Pads the inner side of an exoskeleton's thigh cuff, between a metal wing and the wearer's clothed leg.

- Datum: the cuff's centre; x back, z along the thigh.
- The wing's flat is 44 mm high, centred on z = 0, with its inner face at y = 62. It starts to bend at x = 46. Forward of x = −28 it widens into a crossbar for the straps, whose front edge is at x = −56.
- A window 26 mm high, centred on z = 0, goes through the flat from x = −40 to x = 38.
- The straps' own pads lie on the same side, forward of x = −37, above z = 20 and below z = −20.
- The leg presses and rubs lightly at every step. The wing's edges must not be felt.
- Sweat and daily wiping.
- 120 a year.

Only the flat of the wing touches the leg, so a flat pad is enough and nothing has to be formed. It is cut from 5 mm foam and glued on.

At its full height the pad runs from x = −36 to x = 46. That leaves 1 mm to the straps' pads and stops where the wing starts to bend, so the foam is never forced round a corner, where it could peel.

At 60 mm high it stands 8 mm past the wing's upper and lower edges over most of its length, and there the leg meets foam before metal. A plain rectangle would not cover the wing's front edge: between the straps' pads the metal would lie bare from x = −36 to x = −56, 40 mm high, where the leg can feel it. The rectangle's front edge would also hang over the window, with nothing to glue to for 22 mm. So a tongue 38 mm high, centred on z = 0, runs on to x = −64. It leaves 1 mm to each strap's pad, stands 8 mm past the wing's front edge and is glued to the crossbar. Corners of 10 mm radius are less likely to lift when clothing rubs over them. The shape is symmetrical, so there is no left or right.

The part in CadQuery (millimetres):

```python
"""Wing liner."""

import cadquery as cq

FOOT_W = 124
SHELL_T = 2
LINER_T = 5
STRAP_T = 2
STRAP_END = 11
TEE_W = 16
STRAPS = {"Thigh": (124, 31, 56, 42, 110), "Shank": (138, 7, 62, 18, 60), "Instep": (FOOT_W + 2 * STRAP_T, 28, 46, 8, 45), "Toe": (FOOT_W + 2 * STRAP_T, 19, 36, 2, 45)}
THIGH_STRAPS = 48
THIGH_STRAP_X = -48
THIGH_CUFF_BACK = 60
BOW_T = 6
WING_H = 44
WING_R = 20


def rounded(xs, ys, r):
    """A rectangle between two values on each axis, with round corners."""
    centre = ((xs[0] + xs[1]) / 2, (ys[0] + ys[1]) / 2)
    return cq.Sketch().push([centre]).rect(xs[1] - xs[0], ys[1] - ys[0]).reset().vertices().fillet(r).reset()


THIGH_CUFF_HALF = STRAPS["Thigh"][0] / 2 + SHELL_T
WING_Y = THIGH_CUFF_HALF - SHELL_T

half = WING_H / 2 + 8
wing = (
    cq.Workplane("XZ", origin=(0, WING_Y, 0))
    .placeSketch(rounded((THIGH_STRAP_X + STRAP_END + 1, THIGH_CUFF_BACK + BOW_T - WING_R), (-half, half), 10))
    .extrude(LINER_T)
)
tongue = THIGH_STRAPS - STRAPS["Thigh"][2] / 2 - 1  # between the straps' pads, over the wing's front edge
front = (
    cq.Workplane("XZ", origin=(0, WING_Y, 0))
    .placeSketch(rounded((THIGH_STRAP_X - TEE_W / 2 - 8, 0), (-tongue, tongue), 10))
    .extrude(LINER_T)
)

result = wing.union(front)
```
